Where the drive shaft leaves a vacuum gate valve, one ring must carry the shaft's bush, the fixed end of its bellows and the foot of the actuator's neck. Heights are from the bonnet's outer face, positive away from the vacuum chamber.
- Bonnet: stainless, with a 19 mm hole, 5 mm long. The joint is made leak-tight at its inner end, at −5 mm.
- Bush: 16 mm outside and 8 mm long, with a flat 1.1 mm deep along its outside, through which the bellows is pumped out; pressed in from the vacuum side until its outer end stands at +6 mm.
- Shaft: 12 mm, sliding 16.4 mm.
- Bellows: 29 mm outside, 14.5 mm inside, of 0.12 mm stainless foil, starting at +7 mm.
- Neck: a 31 mm bore, starting at +1.5 mm, to be centred on the shaft.
- 10⁻¹¹ mbar inside, air outside, bake-out to 200 °C.
- 400 a year.

Bush, bellows and neck must share one axis, so I turn all their seats on one piece of 304, which also welds readily to bonnet and bellows.

An 18.9 mm spigot, 5 mm long, drops into the bonnet. Above it a collar of 30.95 mm, 5 mm high, centres the neck's bore. The top narrows to 29 mm to match the bellows.

The foil is only 0.12 mm thick, and a solid edge would draw the heat away from it. A groove 1.1 mm wide and 2 mm deep therefore leaves a lip of 0.4 mm at the top, where the laser weld runs.

The bush seat is bored 16 mm up to a shoulder at +6 mm, which sets the bush's depth without a gauge. Below the bush, the last 3 mm is opened to 16.4 mm, so the bush bears only on metal clear of the bonnet weld. Past the shoulder, the 14.5 mm bore leaves the shaft free.

CAD program (OpenSCAD, mm):

```openscad
// Bush ring.

$fn = 96;

BONNET_T = 12;
ROOF_DEPTH = 2.5;
NECK_BORE = 31;
WELL_DEPTH = 4.5;
RING_SPIGOT = 19;
RING_PILOT = 5;
RING_CHAMFER = 0.5;
RING_L = 7;
BUSH_D = 16;
BUSH_L = 8;
BUSH_AT = -2;
BUSH_MOUTH = 16.4;
BELLOWS_OD = 29;
BELLOWS_ID = 14.5;
LIP_T = 0.4;  // thin lips take the welds of the foil
LIP_GROOVE = [1.1, 25];  // width, floor diameter
RUN = 0.05;
SLIP = 0.1;
eps = 0.01;

SPIGOT_L = BONNET_T - ROOF_DEPTH - WELL_DEPTH;

// The half section of a turned piece, from diameters and heights.
module half_section(points) {
    polygon([for (p = points) [p[0] / 2, p[1]]]);
}

module groove_section(start, width, floor_d, mouth_d) {
    half_section([
        [floor_d, start],
        [mouth_d, start],
        [mouth_d, start + width],
        [floor_d, start + width]
    ]);
}

module pilot(d) {
    rotate_extrude()
        half_section([
            [0, 0],
            [d, 0],
            [d, RING_PILOT - RING_CHAMFER],
            [d - 2 * RING_CHAMFER, RING_PILOT],
            [0, RING_PILOT]
        ]);
}

module ring() {
    difference() {
        union() {
            pilot(NECK_BORE - RUN);
            cylinder(d = BELLOWS_OD, h = RING_L);
            translate([0, 0, -SPIGOT_L])
                cylinder(d = RING_SPIGOT - SLIP, h = SPIGOT_L + eps);
        }

        translate([0, 0, -SPIGOT_L - eps])
            cylinder(d = BELLOWS_ID, h = SPIGOT_L + RING_L + 2 * eps);

        // the bush seats on a shoulder, clear of the weld
        for (bore = [[BUSH_D, BUSH_AT + BUSH_L], [BUSH_MOUTH, BUSH_AT]])
            translate([0, 0, bore[1] - BONNET_T])
                cylinder(d = bore[0], h = BONNET_T);

        rotate_extrude()
            groove_section(RING_L - LIP_T - LIP_GROOVE[0], LIP_GROOVE[0], LIP_GROOVE[1], NECK_BORE);
    }
}

ring();
```
